Four of these go into every pump, 12,000 a year, one at each end of two gear pairs, to carry the journals and seal the gears' side faces. Each slides in a bore of two 36.5 mm circles at 31.4 mm centres joined by a 30 mm wide waist, with 20 mm between the gears' faces and a fixed wall. It holds two wrapped bushes, 18 x 20 x 18, each loaded by up to 15 kN, and on its back a rubber seal with a backup strip, together 2.5 mm wide, 2.4 mm high and starting 11.3 mm from the journal axes. Outlet oil at 175 bar pushes it off the gears over 835 to 905 mm², yet it must stay pressed on; the tooth roots are 25.25 mm across, and suction lies on the side opposite the outlet, where a 16 mm gallery, centred 17 mm from the middle of the bore, runs past the block.

Outlet oil behind the block has to outweigh the oil in front. A 3-shaped seal groove, 3.8 mm wide and 2 mm deep, leaves 965 mm² outside its inner wall: at least 60 mm² of surplus, or 1 kN, toward the gears. Much of it lies in the deep waist of the 3, so the block is pressed on near its middle.

The block is A356-T6, gravity die cast, with the gear face lapped and tinned against scuffing. At 19.92 mm thick it floats by 0.08 mm. Its lobes are 36.45 mm.

On the gear face, two recesses beside a 6.6 mm land let trapped oil out of the mesh. A 1.2 mm rim chamfer leads outlet pressure round the teeth and stops short of the inlet, where the teeth seal. Channels 4 mm wide on both faces drain the bush ends to suction. The shape is symmetrical about the line from inlet to outlet, so one part serves all four places.

CAD program (CadQuery, mm):

```python
"""Bearing block. The lapped face that the gears run on is at z = 0; the back, with the seal and the bushes' lead-in, is on top."""

from math import atan2, cos, degrees, hypot, radians, sin, sqrt
import cadquery as cq

MODULE = 2.5
TEETH = 12
SHIFT = 0.3
CENTRES = 31.4
BORE = MODULE * (TEETH + 2 + 2 * SHIFT)
MID = CENTRES / 2
AXES = [(0, -MID), (0, MID)]  # drive gear and idler, from the middle of the block
BLOCK_ROOM, SIDE_GAP, BACK_GAP = 20, 0.03, 0.05
BLOCK_T, BLOCK_D, BLOCK_WAIST_R = BLOCK_ROOM - SIDE_GAP - BACK_GAP, BORE - 0.05, 6
BUSH_D = 20
SEAT_BREAK = 0.3
RELIEF_LAND, RELIEF_W, RELIEF_DEEP, RELIEF_R = 6.6, 8, 1.5, 2  # let trapped oil out of the mesh
RIM_CHAMFER, RIM_FROM, RIM_TO = 1.2, -40, 135  # leads outlet pressure round the tooth gaps, and the block into its bore
RIM_PATH_R = BLOCK_D / 2 + 0.3  # the point of the cutter runs just outside the rim
RIM_DEEP = RIM_CHAMFER + RIM_PATH_R - BLOCK_D / 2
DRAIN_W, DRAIN_DEEP = 4, 1.5  # from both ends of each bush to the inlet
TRACK_IN, TRACK_OUT, TRACK_DEEP = 11.2, 15, 2  # radii and depth of the 3-shaped groove
TRACK_WAIST, TRACK_BEND, TRACK_WRAP = -3, 18.5, 146  # centres of its reverse bends: x at the waist, radius and angle at the tails
FEED_D, FEED_X, FEED_DEEP = 10, 11, 1  # lets outlet oil in behind the balance seal
WAIST = 30  # across the figure-eight bore
GALLERY_X = -17
LEAD = 0.5  # lead-in chamfers


def polar(r, angle):
    return cq.Vector(r * cos(radians(angle)), r * sin(radians(angle)))


def block_outline():
    r = BLOCK_D / 2
    reach = r + BLOCK_WAIST_R
    waist = sqrt(reach**2 - MID**2)
    x, y = waist * r / reach, MID * (1 - r / reach)
    neck = waist - BLOCK_WAIST_R
    return (
        cq.Workplane("XY")
        .moveTo(x, y)
        .threePointArc((0, MID + r), (-x, y))
        .threePointArc((-neck, 0), (-x, -y))
        .threePointArc((0, -MID - r), (x, -y))
        .threePointArc((neck, 0), (x, y))
        .close()
    )


def rim_chamfer():
    """The chamfer on the block's upper lobe. The rim stays square from its end to the inlet, where the teeth seal."""
    rim = (
        cq.Workplane("XZ")
        .polyline([(RIM_PATH_R - RIM_DEEP, 0), (RIM_PATH_R + RIM_DEEP, 0), (RIM_PATH_R, RIM_DEEP)])
        .close()
        .revolve(RIM_TO - RIM_FROM, (0, 0, 0), (0, 1, 0))
        .rotate((0, 0, 0), (0, 0, 1), RIM_FROM)
    )
    for angle in (RIM_FROM, RIM_TO):
        rim = rim.union(cq.Workplane(obj=cq.Solid.makeCone(RIM_DEEP, 0, RIM_DEEP, polar(RIM_PATH_R, angle))))
    return rim.translate((0, MID, 0))


def track_line(r):
    """Points of a 3 at radius r round both journals, open to the inlet; its tails turn outward where the teeth seal.

    Outlet oil presses on the 965 mm2 outside it, against 835 to 905 mm2 on the gear side.
    The surplus lies in the deep waist, so that it presses the block on near its middle.
    """
    axis, waist = cq.Vector(0, MID), cq.Vector(TRACK_WAIST, 0)
    tail, bend = axis + polar(TRACK_BEND, TRACK_WRAP), TRACK_BEND - r
    upper = [tail + polar(bend, TRACK_WRAP + 90), tail + polar(bend, TRACK_WRAP + 135), axis + polar(r, TRACK_WRAP),
             axis + polar(r, 0), axis + (waist - axis).normalized() * r]
    middle = waist - cq.Vector((waist - axis).Length - r, 0)
    return [(p.x, p.y) for p in [*upper, middle]] + [(p.x, -p.y) for p in reversed(upper)]


def track_band(inner, outer):
    a, b = track_line(inner), track_line(outer)[::-1]
    band = cq.Workplane("XY", origin=(0, 0, BLOCK_T)).moveTo(*a[0])
    for k in range(1, 10, 2):
        band = band.threePointArc(a[k], a[k + 1])
    band = band.lineTo(*b[0])
    for k in range(1, 10, 2):
        band = band.threePointArc(b[k], b[k + 1])
    return band.close()


block = (
    block_outline()
    .extrude(BLOCK_T)
    .faces("<Z").workplane(origin=(0, 0, 0))
    .pushPoints(AXES)
    .cskHole(BUSH_D, BUSH_D + 2 * SEAT_BREAK, 90)
    .faces(">Z").workplane(origin=(0, 0, BLOCK_T))
    .pushPoints(AXES)
    .cskHole(BUSH_D, BUSH_D + 2 * LEAD, 90)
)

for x, y in AXES:
    drain = (
        cq.Workplane("XY", origin=((x + GALLERY_X) / 2, y / 2, 0))
        .slot2D(hypot(x - GALLERY_X, y) + DRAIN_W, DRAIN_W, degrees(atan2(y, x - GALLERY_X)))
        .extrude(DRAIN_DEEP)
    )
    block = block.cut(drain).cut(drain.translate((0, 0, BLOCK_T - DRAIN_DEEP)))

relief_x = (RELIEF_LAND + WAIST / 2) / 2
relief = (
    cq.Workplane("XY")
    .pushPoints([(-relief_x, 0), (relief_x, 0)])
    .rect(WAIST / 2, RELIEF_W)
    .extrude(RELIEF_DEEP)
    .edges("|Z")
    .fillet(RELIEF_R)
)
rim = rim_chamfer()
track = track_band(TRACK_IN, TRACK_OUT).extrude(-TRACK_DEEP)
feed = cq.Workplane("XY", origin=(FEED_X, 0, BLOCK_T)).circle(FEED_D / 2).extrude(-FEED_DEEP)

result = block.cut(relief).cut(rim).cut(rim.mirror("XZ")).cut(track).cut(feed)
```
